This deck carries one swing clamp and one end of a removable workpiece carrier. Datum: its underside z 0; x leftward from the fixture's middle; y from the centreline; mm.
- Four posts below, 14.97 ends reaching z 2.5, then M10 studs to z 13: x 178.5, y ±34.25; x 78, y ±19. They locate the deck.
- Clamp against the underside at x 180.5: 29.95 boss passing up through; M4 screws from below, offset ±11.5, ±17.5. It pushes up with 141 N, 35.5 off its axis.
- Rib on top at z 15, x 145.5: M5 cap screws from below at y ±32; 4 mm dowels at y ±42, 8 deep.
- Rest button on top at x 78, y 0, with an 8 mm pressed stem.
- Room: beside the deck a gripper's face stands at x 59.25; moving rails pass at z 16; outer limits x 225, y ±57.5.
- Coolant and chips. 100 a year.

The clamp pushes upward, so its body bears on the plate. Its four M4 screws hang it there and hold it against the tilt of the off-centre load. 6061 plate, 15 mm thick, is enough, and it leaves 1 mm under the moving rails. It is milled in two set-ups and anodised.

The posts screw straight into M10 threads. Two diagonal seats are bored to 15 mm and place the deck; the other pair are 15.5 mm. Shallow wells on top open over the outer studs.

The inner end stops at x 62, which is 2.75 mm short of the gripper. Beside the inner posts the outline tapers at 50° and sheds metal. A pocket 9 mm deep from below lightens the middle and leaves 6 mm. It stops short of the rib, whose screw heads sink 6.2 mm into full thickness. The clamp's hole runs out to the end through a 14 mm slot.

The model, in FreeCAD:

```python
"""Left upper plate. Here x runs rightward, so the brief's x places are negative."""

import FreeCAD as App
import Part
from FreeCAD import Vector
from math import radians, sin, sqrt, tan

PITCH = {2.5: 0.45, 3: 0.5, 4: 0.7, 5: 0.8, 8: 1.25, 10: 1.5}  # ISO 261
TAP_DRILL = {2.5: 2.05, 3: 2.5, 4: 3.3, 5: 4.2, 8: 6.8, 10: 8.5}
CLEARANCE = {2.5: 2.9, 3: 3.4, 4: 4.5, 5: 5.5, 6: 6.6, 8: 9}  # ISO 273, medium
HEAD_SEAT = {2.5: 5, 3: 6.2, 4: 7.5, 5: 9.5, 6: 11, 8: 14}  # counterbores for ISO 4762
DOWEL_D = 4
DOWEL_TIGHT = DOWEL_D - 0.02
EDGE = 0.8
BREAK = 0.4
HALF_L = 200
HALF_W = 51.25
CORNER_R = 8
UPPER_T = 15
CLAMP_X = 180.5
RIB_X = 145.5
TAPER, TAPER_X, TAPER_R, TIP_X = 50, 85, 10, 62
MOUTH_W, MOUTH_R, THROAT_R = 14, 2.5, 4
OUTER_POST, INNER_POST = (178.5, 34.25), (78, 19)
WELL_D, WELL_DEPTH = 15.5, 2  # counterbore over each outer post; its depth
POST_END_D = 15
POST_SINK = 2.5
POST_SEATS = (WELL_D, POST_END_D, POST_END_D, WELL_D)  # two diagonal seats are bored H7 and locate the deck
STUD_D = 10
DECK_POCKET = (92, 134, -42, 42, 9)
RELIEF_R = 6
RIB_SCREW_Y = 32
RIB_DOWEL_Y = 42
RIB_HEAD_DEPTH = 6.2
RIB_DOWEL_DEPTH = 8.5
PIN_D = 8
BOSS_D = 30
CLAMP_SCREW = (11.5, 17.5)
CLAMP_THREAD = 9.6
UP, DOWN = Vector(0, 0, 1), Vector(0, 0, -1)
LEFT = -1
BOTH = (-1, 1)


def four(x, y, z=0, about=0):
    return [Vector(about + i * x, j * y, z) for i in BOTH for j in BOTH]


def pair(x, y, z=0):
    return [Vector(x, j * y, z) for j in BOTH]


def drilled(part, points, into, d, depth, lead=0):
    """Holes that start at the points and run along `into`, with a 45 degree lead-in."""
    for p in points:
        part = part.cut(Part.makeCylinder(d / 2, depth, p, into))
        if lead:
            part = part.cut(Part.makeCone(d / 2 + lead, d / 2, lead, p, into))
    return part


def pilot_depth(size, depth):
    return depth + 2 * PITCH[size]


def tapped(part, points, into, size, depth):
    """Blind threads over a deeper pilot hole."""
    part = drilled(part, points, into, size, depth)
    return drilled(part, points, into, TAP_DRILL[size], pilot_depth(size, depth))


def counterbored(part, points, into, size, head_depth, through, lead=0):
    part = drilled(part, points, into, CLEARANCE[size], through)
    return drilled(part, points, into, HEAD_SEAT[size], head_depth, lead)


def rounded(start, corners, end):
    """The edges of an open path from start to end through (x, y, radius) corners."""
    points = [start, *[Vector(x, y, 0) for x, y, _ in corners], end]
    edges = []
    last = start
    for i, (_, _, radius) in enumerate(corners, 1):
        corner = points[i]
        back = (points[i - 1] - corner).normalize()
        ahead = (points[i + 1] - corner).normalize()
        half = back.getAngle(ahead) / 2
        inward = (back + ahead).normalize()
        first = corner + back * (radius / tan(half))
        middle = corner + inward * (radius / sin(half) - radius)
        second = corner + ahead * (radius / tan(half))
        edges.append(Part.LineSegment(last, first).toShape())
        edges.append(Part.Arc(first, middle, second).toShape())
        last = second
    edges.append(Part.LineSegment(last, end).toShape())
    return edges


def post_places(side, z=0):
    return [p for x, y in (OUTER_POST, INNER_POST) for p in pair(side * x, y, z)]


def post_seats(part, side, z, into):
    for place, d in zip(post_places(side, z), POST_SEATS):
        part = drilled(part, [place], into, d, POST_SINK, BREAK)
    return part


def relief(side, pocket):
    x0, x1, y0, y1, depth = pocket
    box = Part.makeBox(x1 - x0, y1 - y0, depth, Vector(min(side * x0, side * x1), y0, 0))
    return box.makeFillet(RELIEF_R, [e for e in box.Edges if e.BoundBox.ZLength > depth / 2])


def throat(side, j):
    """Points of the arc from the mouth's flank to the boss bore: start, middle, end."""
    boss = Vector(side * CLAMP_X, 0, 0)
    reach = BOSS_D / 2 + THROAT_R
    rise = MOUTH_W / 2 + THROAT_R
    centre = boss + Vector(side * sqrt(reach**2 - rise**2), j * rise, 0)
    to_flank = Vector(0, -j, 0)
    to_boss = (boss - centre).normalize()
    to_middle = (to_flank + to_boss).normalize()
    return [centre + v * THROAT_R for v in (to_flank, to_middle, to_boss)]


def upper_outline(side):
    tip = HALF_W - (TAPER_X - TIP_X) * tan(radians(TAPER))
    corners = [
        (HALF_L, -MOUTH_W / 2, MOUTH_R),
        (HALF_L, -HALF_W, CORNER_R),
        (TAPER_X, -HALF_W, TAPER_R),
        (TIP_X, -tip, MOUTH_R),
        (TIP_X, tip, MOUTH_R),
        (TAPER_X, HALF_W, TAPER_R),
        (HALF_L, HALF_W, CORNER_R),
        (HALF_L, MOUTH_W / 2, MOUTH_R),
    ]
    front, rear = throat(side, -1), throat(side, 1)
    edges = rounded(front[0], [(side * x, y, r) for x, y, r in corners], rear[0])
    boss_far = Vector(side * (CLAMP_X - BOSS_D / 2), 0, 0)
    edges.append(Part.Arc(*rear).toShape())
    edges.append(Part.Arc(rear[2], boss_far, front[2]).toShape())
    edges.append(Part.Arc(front[2], front[1], front[0]).toShape())
    return Part.Face(Part.Wire(edges))


side = LEFT

plate = upper_outline(side).extrude(UP * UPPER_T)
plate = plate.makeChamfer(EDGE, [e for e in plate.Edges if e.BoundBox.ZLength < 0.01])
plate = plate.cut(relief(side, DECK_POCKET))
plate = drilled(plate, post_places(side), UP, STUD_D, UPPER_T)
plate = post_seats(plate, side, 0, UP)
plate = drilled(plate, pair(side * OUTER_POST[0], OUTER_POST[1], UPPER_T), DOWN, WELL_D, WELL_DEPTH, EDGE)
plate = tapped(plate, four(*CLAMP_SCREW, 0, side * CLAMP_X), UP, 4, CLAMP_THREAD)
plate = counterbored(plate, pair(side * RIB_X, RIB_SCREW_Y), UP, 5, RIB_HEAD_DEPTH, UPPER_T)
plate = drilled(plate, pair(side * RIB_X, RIB_DOWEL_Y, UPPER_T), DOWN, DOWEL_TIGHT, RIB_DOWEL_DEPTH, BREAK)
plate = drilled(plate, [Vector(side * INNER_POST[0], 0, UPPER_T)], DOWN, PIN_D, UPPER_T, BREAK)

result = plate
Part.show(result)
```
